- Winds one of the two cables that lift a cabinet's glass window.
- Datum: the shaft axis and the drum's inner end face.
- Shaft: 12 mm, with a cross hole for a 4 x 28 mm spring pin, 27 mm from the end face.
- Cable: 2 mm steel. It hangs 20 mm from the axis, on its front side, and about 10 mm from the end face. Travel is 447 mm, and two turns must always stay on. Its end needs an anchorage.
- Lock: at the right-hand drum, seen from the front, a 4 mm plunger, 15.5 mm in front of the axis, enters 4.5 mm past the end face when the window is shut. The window is then 202 mm below the height at which the spring pin points at the plunger.
- Loads: 185 N on the cable; 2.9 N m held by the lock.
- Free space: 30 mm radius, 60 mm length.
- 600 a year.

Round, with a bored hub, the drum is a turned part in 6061-T6 aluminium, with a few drilled holes.

A core of 38 mm puts the centre of a 2 mm cable at the required 20 mm. The travel takes 447 / 126 = 3.55 turns, and two more stay on. Side by side these take 5.55 x 2 mm, and their slant adds one cable's width. That fills about 13 mm, so a 16 mm groove holds them in one layer. The 46 mm flanges stand 4 mm above the core, twice the cable's thickness.

The 28 mm hub matches the length of the spring pin. A 2.5 mm hole in the outer flange lets the cable through, to be crimped behind it.

From the pin's direction to shut is 202 / 20 rad, or 579°. The lock holes are set back by that angle. There are six, 4.2 mm wide and 6 mm deep, so the plunger can also catch every 21 mm of travel. Locked, the pin presses with 187 N, about 10 MPa on the hole.

The model, in FreeCAD:

```python
"""Drum."""

import math

import FreeCAD as App
import Part
from FreeCAD import Vector

PAD = 6
OPENING, SEAL = 200, 8  # working opening, over the seal on the sill
SASH_AT = OPENING + SEAL
DRUM = 20
CROSS_PIN = 4
LOCK_R, LOCK_HOLES, LOCK_TRAVEL = 15.5, 6, 6  # a plunger holds the drums while the cables are off for a filter change


def turned(profile):
    """Makes a solid of revolution about z from its outline in radius and height."""
    points = [Vector(r, 0, z) for r, z in profile]
    half = Part.Face(Part.makePolygon(points + points[:1]))
    return half.revolve(Vector(0, 0, 0), Vector(0, 0, 1), 360)


DRUM_PROFILE = [(6.015, 0), (23, 0), (23, 2), (DRUM - 1, 2), (DRUM - 1, 18), (23, 18), (23, 20), (14, 20), (14, 34), (6.015, 34)]
DRUM_PIN = Vector(-15, 0, 27)
DRUM_ANCHOR = Vector(-DRUM - 0.4, 0, 17)
LOCK_ANGLES = [(PAD - SASH_AT) / DRUM + i * 2 * math.pi / LOCK_HOLES for i in range(LOCK_HOLES)]  # one meets the plunger when the sash is shut

holes = [Part.makeCylinder(CROSS_PIN / 2, 30, DRUM_PIN, Vector(1, 0, 0))]
for a in LOCK_ANGLES:
    seat = Vector(LOCK_R * math.cos(a), LOCK_R * math.sin(a), -LOCK_TRAVEL)
    holes.append(Part.makeCylinder(4.2 / 2, 2 * LOCK_TRAVEL, seat))
holes.append(Part.makeCylinder(2.5 / 2, 4, DRUM_ANCHOR))  # the cable passes here and is crimped behind the flange

result = turned(DRUM_PROFILE).cut(holes)
Part.show(result)
```
